Back half of a toy alligator's chest, over its spring motor. Datum: winder axis at mid-plane; x left, y rearward, z up, in mm.
- Lower half: joint plane through the datum, falling 9° rearward. Screws 1.7 × 6 rise at x ±7.7, y −12.2 from z −1.7, through 1.3 floors on which this half's posts stand. Locating holes 1.34 at x ±9.5, y −3.6.
- Motor: x −6.8 to 4.6, y −15.4 to 6.7, z ±6.7; hold it down.
- Crank and waist fork: on the motor, swinging with the waist's web through x ±4.8, forward to y −7.7. From 3.1 ahead of the waist peg's axis they reach z 8.7, and the fork's pin, at y −6.7, reaches 9.7; nearer the peg the fork ends at 6.6, under its socket.
- Winder shaft: 1.4, leaving rightward.
- Neck post: 4 across through (0, −10, 12.1), leaning 7° forward. Along it, a 5.4 hub ends at −2.5 and the head sits at 2.65 in a 7.3 hole. Below −3.1 a lever points rearward from it, reaches 6.6 and swings 48° each way; its 1.6 slot runs up through the hub's edge.
- Waist peg: 3.2, upright at y 8, z 6.7 to 8.2, rocking 0.2 sideways. Its 3.6 web swings 15° each way; stop it before 20°.
- Leg keys: six-sided, 3.6 × 2.8 × 2.6, at x ±11.4, y −8.6 on the joint.
- Head pull: 70 N. Yearly: 100,000.

A sculpted shell in this number is an ABS moulding, drawn upward from the joint with 1.3 mm walls. Over the neck's lever I thin the back to 1 mm for room.

The neck runs in a 4.15 mm bore through a tapered collar. Cavity and core meet in it on a slant, so the 7° lean needs no slide. A head pull presses the hub on about 8.6 mm² of collar: 70/8.6 = 8 MPa.

The waist socket is oblong, 3.65 mm across the body and 3.35 along it. The peg can therefore rock sideways but stays located fore and aft. The rear opening is 6.2 mm wide, and its sides stop the web.

Two 1.5 mm posts, shaped to the motor's case, hold it down at opposite corners. Screw posts and 1.2 mm pins stand inside. The winder hole is 2.4 mm, half in each shell, so the shaft runs clear of it. Four blunt spikes are blended into the back with 0.4 mm fillets.

The model, in build123d:

```python
"""Upper chest."""

from bisect import bisect
from functools import cache
from itertools import accumulate
from math import atan2, cos, degrees, dist, radians, sin, tan
from build123d import *

WAIST_Y = 8
NECK_Y, NECK_Z, NECK_LEAN = -10, 12.1, 7
WALL = 1.3
DRAFT = 1
PLAY = 0.1
PIVOT_PLAY = 0.15
LEAD_IN = 0.2
PIN_D = 1.2
PIN_L = 1.8
PIN_BOSS_D = 3.2
CHEST_SCREW_L = 6
PILOT_D = 1.35
POST_D = 3.6
WELL_FLOOR = 1.3
PEG_W, PEG_H, PEG_L, SEAT_WALL = 3.6, 2.8, 2.6, 1.6  # six-sided key of each leg
SPIKE_R, SPIKE_TIP_R, SPIKE_L, SPIKE_LEAN, SPIKE_BLEND = 2.5, 1, 4.6, 15, 0.4
SEAM_SLOPE = tan(radians(9))
BREAST_DEPTH, END_FULL = 8.5, 2.4
LOIN_DEPTH, WINDOW_W = 3.8, 6.2  # the round rear end, and its opening, whose sides stop a forced waist
CHEST_ROWS = [  # y, half width, bottom, top, fullness above and below the seam
    (-9.5, 12.3, -9.9, 11.2, 2.7, 2.6),
    (-5.5, 12.3, -10.7, 11.4, 2.7, 2.7),
    (-1.5, 11.6, -11.1, 11.3, 2.6, 2.8),
    (2.5, 10.2, -11, 11, 2.5, 2.8),
    (5.5, 8.9, -10.2, 10.6, 2.4, 2.8),
    (8.4, 7.6, -9.4, 10, 2.3, 2.8),
]
SHOULDER_X, SHOULDER_Y = 11.4, -8.6
CHEST_SPIKES = [(6.3, 3.7, 11.6), (6.7, -2.9, 12.7)]  # tips
WINDER_HOLE_D = 2.4
CHEST_SCREW_X, CHEST_SCREW_Y, CHEST_SCREW_Z = 7.7, -12.2, -1.7
CHEST_PIN_X, CHEST_PIN_Y = 9.5, -3.6
STAYS, STAY_D = [(-5.7, 0), (3.7, -11.3)], 1.5  # posts that hold the motor down at opposite corners
ROOF_WALL, ROOF_CORNERS = 1, ((-7, -9, 5), (7, -2, 12))  # the back is thinner over the neck's lever
SOCKET_WALL, SOCKET_Z, SOCKET_ROCK = 0.95, 6.7, 0.3
COLLAR_D, COLLAR_TOP_D, COLLAR_FROM, COLLAR_TO = 7.2, 6, -1.6, 2.6  # along the neck
CASE_R, CASE_WALL, CASE_FRONT, CASE_DRAFT = 6.7, 0.9, -8.7, 0.5
CHAMBER_R = 5.8
SPRING_FLOOR = -5.9
PARTITION_FROM = -2.7
GEAR_FLOOR = 3.7
UPPER_PIVOT_D = 3.2
PIVOT_L = 1.6
NECK_D = 4
LEVER_Z = -4.1
LEVER_HUB_L = 1.6


def polar(r, angle, about=(0, 0)):
    return about[0] + r * cos(radians(angle)), about[1] + r * sin(radians(angle))


SHAFT_END = GEAR_FLOOR + CASE_WALL
NECK = Location((0, NECK_Y, NECK_Z), (NECK_LEAN, 0, 0))
SHOULDER = Plane((SHOULDER_X, SHOULDER_Y, -SEAM_SLOPE * SHOULDER_Y), x_dir=(0, 1, -SEAM_SLOPE), z_dir=(1, 0, 0))
FAR = 60


def curve(points, closed=False):
    return Edge.make_spline(points, periodic=closed, parameters=list(range(len(points) + closed)))


def evenly(row_at, end, count):
    """The stations from 0 to end at which the rows of a loft lie equally far apart."""
    fine = spread(0, end, 2 * count)
    rows = [row_at(t) for t in fine]
    run = [0, *accumulate(sum(map(dist, a, b)) for a, b in zip(rows, rows[1:]))]
    spots = [(min(bisect(run, s), len(run) - 1), s) for s in spread(0, run[-1], count)]
    return [fine[k] - fine[1] * (run[k] - s) / (run[k] - run[k - 1]) for k, s in spots]


def fair(rows):
    """Gives the row at any y, on natural cubic curves through the given rows."""
    ys = [row[0] for row in rows]
    steps = [b - a for a, b in zip(ys, ys[1:])]
    bends = [[0] * len(rows[0]) for _ in rows]
    for _ in range(30):
        for k in range(1, len(rows) - 1):
            p, q = steps[k - 1], steps[k]
            bends[k] = [(6 * ((c - b) / q - (b - a) / p) - p * m - q * n) / (2 * (p + q)) for a, b, c, m, n in zip(*rows[k - 1 : k + 2], bends[k - 1], bends[k + 1])]

    def row_at(y):
        k = sum(y > station for station in ys[1:-1])
        t = (y - ys[k]) / steps[k]
        return [a + (b - a) * t - steps[k] ** 2 * t * (1 - t) * ((2 - t) * m + (1 + t) * n) / 6 for a, b, m, n in zip(rows[k], rows[k + 1], bends[k], bends[k + 1])]

    return row_at


def trunk_section(y, x, half, bottom, seam, top, full_above, full_below):
    """A cross section of the chest, widest at its seam."""
    points = []
    for k in range(40):
        u, v = polar(1, 9 * k - 90)
        high, full = (top - seam, full_above) if v > 0 else (seam - bottom, full_below)
        size = (abs(u) ** full + abs(v) ** full) ** (-1 / full)
        points.append((x + half * u * size, y, seam + high * v * size))
    return points


def trunk(sections):
    return Solid.make_loft([Wire([curve(points, closed=True)]) for points in sections])


def shrunk(row, size):
    y, x, half, bottom, seam, top, *full = row
    return y, x, half * size, seam + (bottom - seam) * size, seam, seam + (top - seam) * size, *full


def spread(a, b, count):
    return [a + (b - a) * k / (count - 1) for k in range(count)]


def point(root, tip, root_r, tip_r, belly=0):
    """A blunt cone whose flank may swell."""
    length = dist(root, tip)
    flare = degrees(atan2(root_r - tip_r, length - tip_r)) + 3 * belly / length * 57
    flat, round_r = tip_r / 4, tip_r * 3 / 4
    shoulder = polar(round_r, flare, (flat, length - round_r))
    with BuildPart() as part:
        with BuildSketch(Plane.XZ):
            with BuildLine():
                Polyline((flat, length), (0, length), (0, 0), (root_r, 0))
                if belly:
                    SagittaArc((root_r, 0), shoulder, -belly)
                else:
                    Line((root_r, 0), shoulder)
                RadiusArc(shoulder, (flat, length), -round_r)
            make_face()
        revolve()
    return part.part.moved(Plane(root, z_dir=Vector(tip) - Vector(root)).location)


def spike(x, y, z, lean, size=1):
    root = Vector(x, y, z) - Vector(sin(radians(lean)), 0, cos(radians(lean))) * SPIKE_L * size
    return point(root, (x, y, z), SPIKE_R * size, SPIKE_TIP_R * size, 0.3 * size)


def post(x, y, start, end, d, draft=DRAFT):
    """An upright boss or hole that is d across at start and widens by its draft toward end."""
    length = abs(end - start)
    return Solid.make_cone(d / 2, d / 2 + length * tan(radians(draft)), length, Plane((x, y, start), z_dir=(0, 0, end - start)))


def rod(x, y, start, end, d):
    return Solid.make_cylinder(d / 2, abs(end - start), Plane((x, y, start), z_dir=(0, 0, end - start)))


def pin(x, y, start, end, d, lead=None):
    """A peg or journal with a lead-in at its end."""
    plain = rod(x, y, start, end, d)
    return plain.chamfer(lead or d / 8, None, [plain.edges().sort_by_distance((x, y, end + end - start))[0]])


def block(lo, hi):
    return Solid.make_box(*(b - a for a, b in zip(lo, hi)), Plane(lo))


def both_sides(shape):
    return [shape, shape.mirror(Plane.YZ)]


def key_section(plane, more=0):
    w, h = PEG_W / 2 + more, PEG_H / 2 + more
    return plane * Face(Wire.make_polygon([(w, 0), (0.7 * w, h), (-0.7 * w, h), (-w, 0), (-0.7 * w, -h), (0.7 * w, -h)]))


def past_seat(plane):
    """What lies outside a leg's seat, on both sides; the seat is drafted both ways from the seam."""
    rise = FAR / 4 * tan(radians(DRAFT))
    outline = [(0, 0, 0), (0, FAR / 4, -rise), (0, FAR / 4, 5), (0, -FAR / 4, 5), (0, -FAR / 4, -rise)]
    return both_sides(Solid.extrude(Face(Wire.make_polygon(outline)), (FAR / 2, 0, 0)).moved(plane.location * Pos(-FAR / 4, 0, 0)))


def leg_seat(plane):
    """What is cut from a shell for a pair of legs: their seats and the sockets of their keys."""
    return past_seat(plane) + both_sides(Solid.extrude(key_section(plane.offset(1), 0.02), plane.z_dir * -(PEG_L + 1.2)))


def rounded_end(row, depth, angle):
    """The row that lies so many degrees from the pole of a round end of the chest."""
    u, v = polar(1, angle)
    size = (u**END_FULL + v**END_FULL) ** (-1 / END_FULL)
    y, x, half, bottom, seam, top, *full = shrunk(row, v * size)
    lift = -SEAM_SLOPE * depth * u * size
    return y + depth * u * size, x, half, bottom + lift, seam + lift, top + lift * (1 - v * size), *full


@cache
def chest_skin(wall=0):
    """The chest, or what lies deeper than wall inside it."""
    row_at = fair([(y, 0, half - wall, bottom + wall, -SEAM_SLOPE * y, top - wall, *full) for y, half, bottom, top, *full in CHEST_ROWS])
    first, last = CHEST_ROWS[0][0], CHEST_ROWS[-1][0]

    def section(t):
        if t < 1:
            return trunk_section(*rounded_end(row_at(first), wall - BREAST_DEPTH, 3 + 87 * t))
        if t > 2:
            return trunk_section(*rounded_end(row_at(last), LOIN_DEPTH - wall, 3 + 87 * (3 - t)))
        return trunk_section(*row_at(first + (last - first) * (t - 1)))

    return trunk(section(t) for t in evenly(section, 3, 50))


SEAM = Plane((0, 0, 0), x_dir=(1, 0, 0), z_dir=(0, SEAM_SLOPE, 1))
CHEST_SCREWS = [(side * CHEST_SCREW_X, CHEST_SCREW_Y) for side in (-1, 1)]
CHEST_PINS = [(side * CHEST_PIN_X, CHEST_PIN_Y) for side in (-1, 1)]


def chest_room(hollow, inner):
    """The hollow of the chest, less the features that stand in it and the pads behind the shoulders."""
    return hollow.cut(*past_seat(SHOULDER.offset(-SEAT_WALL)), *inner)


def chest_openings():
    return [*leg_seat(SHOULDER), Solid.make_cylinder(WINDER_HOLE_D / 2, FAR, Plane((SPRING_FLOOR, 0, 0), x_dir=(0, 0, 1), z_dir=(-1, 0, 0)))]


def window(side):
    """The rear opening of the upper (1) or lower (-1) shell, in which the waist's web swings."""
    end, mouth = (Pos(0, WAIST_Y + 4, z) * Wire.make_rect(WINDOW_W + more, 8) for z, more in ((side * SOCKET_Z, 0), (-side * 3, 0.3)))
    return Solid.make_loft([end, mouth], ruled=True)


def motor_room():
    """The outside of the motor's case, to which the stays are shaped."""
    with BuildPart() as room:
        with BuildSketch(Plane.YZ.offset(PARTITION_FROM - PLAY / 2)):
            add(case_outline(CASE_R))
        extrude(amount=SHAFT_END - PARTITION_FROM + PLAY, taper=CASE_DRAFT)
        with BuildSketch(Plane.YZ.offset(PARTITION_FROM - PLAY / 2)):
            Circle(CASE_R)
        extrude(amount=SPRING_FLOOR - CASE_WALL - PARTITION_FROM, taper=CASE_DRAFT)
    return room.part


def neck_bore():
    return rod(0, 0, LEVER_Z, 2 * COLLAR_TO, NECK_D + PIVOT_PLAY).moved(NECK)


@cache
def make_upper_chest():
    boss_z = CHEST_SCREW_Z + WELL_FLOOR
    pin_z = -SEAM_SLOPE * CHEST_PIN_Y
    inner = [post(x, y, boss_z, FAR / 4, POST_D) for x, y in CHEST_SCREWS] + [post(x, y, -1, FAR / 4, PIN_BOSS_D) for x, y in CHEST_PINS]
    inner += [post(x, y, CHAMBER_R - 1, FAR / 4, STAY_D).cut(motor_room()) for x, y in STAYS]
    inner += [post(0, WAIST_Y, SOCKET_Z, FAR / 4, UPPER_PIVOT_D + SOCKET_ROCK + 2 * SOCKET_WALL)]
    inner += [Solid.make_cone(COLLAR_TOP_D / 2, COLLAR_D / 2, 3, Plane.XY.offset(LEVER_Z + LEVER_HUB_L + PLAY)).moved(NECK)]
    with BuildPart() as part:
        add(chest_skin())
        add([s for tip in CHEST_SPIKES for s in both_sides(spike(*tip, SPIKE_LEAN, 0.9))])
        fillet(part.edges(Select.NEW), SPIKE_BLEND)
        add(Solid.make_cone(COLLAR_D / 2, COLLAR_TOP_D / 2, COLLAR_TO - COLLAR_FROM, Plane.XY.offset(COLLAR_FROM)).moved(NECK))
        add(chest_room(chest_skin(WALL).fuse(chest_skin(ROOF_WALL) & block(*ROOF_CORNERS)), inner), mode=Mode.SUBTRACT)
        split(bisect_by=SEAM)
        add([rod(x, y, boss_z, 3, POST_D - 0.4) for x, y in CHEST_SCREWS])
        add([pin(x, y, pin_z + 1, pin_z - PIN_L, PIN_D) for x, y in CHEST_PINS])
        add([post(x, y, boss_z + CHEST_SCREW_L - 0.5, boss_z, PILOT_D - 0.1, 0.5) for x, y in CHEST_SCREWS], mode=Mode.SUBTRACT)
        add([*chest_openings(), neck_bore(), window(1)], mode=Mode.SUBTRACT)
        # The upper socket is oblong across the body: each stroke leans the rear onto the feet that push.
        for z, lead in ((SOCKET_Z, LEAD_IN), (SOCKET_Z + LEAD_IN, 0), (SOCKET_Z + PIVOT_L + PLAY, 0)):
            with BuildSketch(Plane.XY.offset(z)):
                with Locations((0, WAIST_Y)):
                    SlotCenterToCenter(SOCKET_ROCK, UPPER_PIVOT_D + PIVOT_PLAY + 2 * lead)
        loft(ruled=True, mode=Mode.SUBTRACT)
    return part.part


def case_outline(r):
    with BuildSketch() as outline:
        with Locations((CASE_FRONT / 2, 0)):
            SlotCenterToCenter(-CASE_FRONT, 2 * r)
    return outline.sketch


result = make_upper_chest()
```
